- Two ball bearings, 17 × 26 × 5 mm, carry the turning wrist spindle of a prosthetic arm. This part sits between them and holds the bearing pack lengthwise in its housing.
- Housing bore: 26 mm. Spindle: 17 mm, turning.
- The bearings' facing sides are 7 mm apart.
- Outer rings start at 20.4 mm diameter. Inner rings end at 19.9 mm and turn with the spindle.
- The housing has two M3 set screws, opposite each other, on the middle plane of the gap.
- Thrust: the hanging hand with its 1.5 kg load pulls with 22 N. Pushes come the other way too.
- The hand must come off for service with its bearings still on the spindle.
- 50 a year.

The spacer may touch only the standing outer rings, and it must pass thrust both ways into two screws. It is a plain ring turned from 6061-T6 bar, 7 mm long and 25.95 mm across, so it slides in the 26 mm bore together with the bearings.

The bore is 18 mm, which clears the spindle by 0.5 mm all round. At each end it opens to 21 mm for a depth of 0.6 mm. Without that recess the end face would rub on the turning inner rings, which reach 19.9 mm.

A groove 3.15 mm wide runs round the middle, and the set screws stand in it. Because it goes all the way round, the ring needs no angular alignment when the pack is pushed in. The groove's floor is 23.6 mm across, so 2.8 mm of wall remains under the screw tips. Backing out two screws frees the whole pack.

The model, in build123d:

```python
"""Bearing spacer."""

from build123d import *

BEARINGS = {"6801": (12, 21, 5), "6803": (17, 26, 5), "608": (8, 22, 7), "696": (6, 15, 5), "684": (4, 9, 4)}
CUT = Mode.SUBTRACT


def turned(profile):
    """A solid about Z from its half section, as (diameter, z) points."""
    return Solid.revolve(Face(Wire.make_polygon([(d / 2, 0, z) for d, z in profile])), 360, Axis.Z)


def tube(outside, bore, z0, z1):
    return turned([(bore, z0), (outside, z0), (outside, z1), (bore, z1)])


def stepped(z, *steps, lead=0.3, inside=False, parted=()):
    """The (diameter, z) outline of steps (diameter, up to z), with a lead-in at every open edge but those at parted."""
    way, out = (-2 if inside else 2) * lead, []
    for k, (d, to) in enumerate(steps):
        open_at = lambda j: not 0 <= j < len(steps) or (d - steps[j][0]) / way > 1.5
        out += [(d - way, z), (d, z + lead)] if open_at(k - 1) and z not in parted else [(d, z)]
        out += [(d, to - lead), (d - way, to)] if open_at(k + 1) and to not in parted else [(d, to)]
        z = to
    return out


def shaft(outside, inside=None):
    return turned([*outside, *(inside[::-1] if inside else [(0, outside[-1][1]), (0, outside[0][1])])])


THIN_D, THIN_OD, THIN_W = BEARINGS["6803"]
SPACER_L = 7
SPACER_GROOVE = (THIN_OD - 2.4, 3.15)
SPACER_PROFILE = stepped(0, (THIN_OD - 0.05, SPACER_L), lead=0.2), stepped(0, (21, 0.6), (THIN_D + 1, SPACER_L - 0.6), (21, SPACER_L), inside=True, lead=0.2)

with BuildPart() as spacer:
    add(shaft(*SPACER_PROFILE))
    add(tube(THIN_OD + 1, SPACER_GROOVE[0], (SPACER_L - SPACER_GROOVE[1]) / 2, (SPACER_L + SPACER_GROOVE[1]) / 2), mode=CUT)

result = spacer.part
```
